A power wheelchair needs a plate for both feet, which flips up when the rider gets on.

Requirements:
- It hangs under two hinged lugs of the chair, each 12 wide, with flat undersides. Datum: the lugs' underside, on the chair's middle line, 6 ahead of the cross beam that they turn on.
- Each lug has two M6 threads, open downwards and 12 deep, at 12 and 36 ahead of the datum and 36.25 either side of the middle. The lugs' undersides end 46 ahead.
- Load: 750 N down, 100 ahead of the datum.
- Beside the plate, nothing of the chair comes nearer than 185 to the middle line.
- Wet shoes, grit, kerb knocks. No screw head may stand out below.
- Quantity: 3,000 a year.

Both feet side by side want width, so the plate is 360 mm wide and 195 long, inside the 185 mm each side. It is die-cast in A380 and powder-coated. The tread is a 3 mm skin, and under it hang a 3.5 mm rim and crossing 4.5 mm ribs, 14 mm deep in all. The ribs run from the screw bosses out to the rim, because the whole load comes back to those four points.

The tread's rear edge is rounded, so the plate bears on the lugs only from 5.2 mm ahead of the datum. Taken about that line, the front pair of screws pulls 750 × 94.8 × 30.8 / (6.8² + 30.8²) = 2,200 N, or about 1,100 N each, which is light work for M6. The screws go in from below. Their heads sit in 8 mm deep recesses, so nothing stands out under the plate.

All holes are cored, so no machining follows. Six grooves, 1 mm deep, give wet soles some grip. The front corners have a radius of 62 mm.

CAD program (FreeCAD, mm):

```python
"""Footplate. Its tread is at Z = 0; ribs and rim hang under it."""

import math
import FreeCAD as App
import Part
from FreeCAD import Vector

DRAFT = 1.5
WALL = 3
STOUT = 4.5
LUG_W = 30
EYE_T = 12
EYE_PLAY = 0.5
FOOT_T = 14
FOOTPLATE = (0, 195, -180, 180, 16, 62)  # x0, x1, y0, y1, corner radius at x0, at x1
LUG_SCREWS = (12, 36)  # along the footplate


def narrowing(height, draft):
    """How far a drafted wall moves in over its height."""
    return height * math.tan(math.radians(draft))


def outline(box, inset=0.0, z=0.0):
    """A closed wire of lines and tangent arcs round a box, anticlockwise, moved in by inset."""
    x0, x1, y0, y1, r, r_end = box
    corners = []
    for x, y, radius, start in (
        (x0 + r, y0 + r, r, 180),
        (x1 - r_end, y0 + r_end, r_end, 270),
        (x1 - r_end, y1 - r_end, r_end, 0),
        (x0 + r, y1 - r, r, 90),
    ):
        angles = [math.radians(start + turn) for turn in (0, 45, 90)]
        corners.append([Vector(x + (radius - inset) * math.cos(a), y + (radius - inset) * math.sin(a), z) for a in angles])
    edges = []
    for arc, following in zip(corners, corners[1:] + corners[:1]):
        edges.append(Part.Arc(*arc).toShape())
        edges.append(Part.LineSegment(arc[2], following[0]).toShape())
    return Part.Wire(edges)


def slot(u, y, r, z):
    """A closed wire with round ends about (u, -y) and (u, y)."""
    a, b = Vector(u + r, y, z), Vector(u - r, y, z)
    c, d = Vector(u - r, -y, z), Vector(u + r, -y, z)
    return Part.Wire([
        Part.Arc(a, Vector(u, y + r, z), b).toShape(),
        Part.LineSegment(b, c).toShape(),
        Part.Arc(c, Vector(u, -y - r, z), d).toShape(),
        Part.LineSegment(d, a).toShape(),
    ])


def strip(a, b, width, z):
    """A flat rectangle along the line from a to b."""
    a, b = Vector(a[0], a[1], z), Vector(b[0], b[1], z)
    side = Vector(0, 0, 1).cross(b - a).normalize() * (width / 2)
    return Part.Face(Part.makePolygon([a + side, a - side, b - side, b + side, a + side]))


def truss(box, z0, z1, wall, paths, thickness, pegs=(), corner=1.8):
    """The pockets, with round corners, between ribs that run along the paths and round the pegs (centre, diameter); crossed ribs keep an open casting from twisting."""
    standing = [strip(a, b, thickness + 2 * corner, z0) for path in paths for a, b in zip(path, path[1:])]
    standing += [Part.Face(Part.Wire(Part.makeCircle(d / 2 + corner, Vector(*at, z0)))) for at, d in pegs]
    floor = Part.Face(outline(box, wall + corner, z0)).cut(standing)
    cells = [face.OuterWire for face in floor.Faces if face.Area > 3]
    lean = narrowing(z1 - z0, 1)
    pockets = []
    for cell in cells:
        mouth = cell.makeOffset2D(corner).Wires[0]
        end = cell.makeOffset2D(corner - lean).Wires[0].translated(Vector(0, 0, z1 - z0))
        pockets.append(Part.makeLoft([mouth, end], True, True))
    return pockets


def cores(points, d, mouth, end, draft=1):
    """Core pins for holes, d across at their mouths."""
    height = end - mouth
    return [Part.makeCone(d / 2, d / 2 - narrowing(height, draft), height, Vector(*at, mouth)) for at in points]


def groove(u, y, width=7, depth=1, draft=30):
    """A groove across the tread, narrowing downward."""
    r = width / 2
    return Part.makeLoft([slot(u, y, r, 0), slot(u, y, r - narrowing(depth, draft), -depth)], True, True)


FOOT_SCREWS = [(u, way * (LUG_W + (EYE_PLAY + EYE_T) / 2)) for u in LUG_SCREWS for way in (1, -1)]
FOOT_SCREW_SEAT = -6

foot = Part.makeLoft([outline(FOOTPLATE, 0, -FOOT_T), outline(FOOTPLATE, narrowing(FOOT_T, DRAFT), 0)], True, True)
foot = foot.makeFillet(5, [e for e in foot.Edges if e.CenterOfMass.z > -0.01])

lug, y = FOOT_SCREWS[2]
webs = [[(u, -182), (u, 182)] for u in (lug, 125)] + [[(u, way * w) for u, w in path] for way in (1, -1) for path in (
    [(-2, y), (lug, y), (125, 120), (198, 120)], [(125, 120), (lug, 150)], [(-2, 100), (lug, y), (198, y)], [(lug, y), (125, -y)])]
foot = foot.cut(truss(FOOTPLATE, -FOOT_T, -WALL, WALL + 0.5, webs, STOUT, [(at, 20) for at in FOOT_SCREWS]))
foot = foot.cut(cores(FOOT_SCREWS, 11.5, -FOOT_T, FOOT_SCREW_SEAT))
foot = foot.cut(cores(FOOT_SCREWS, 6.8, FOOT_SCREW_SEAT, 0))
foot = foot.cut([groove(u, y) for u, y in ((72, 155), (90, 155), (108, 155), (142, 150), (160, 140), (178, 115))])  # anti-slip grooves

result = foot.removeSplitter()
Part.show(result)
```
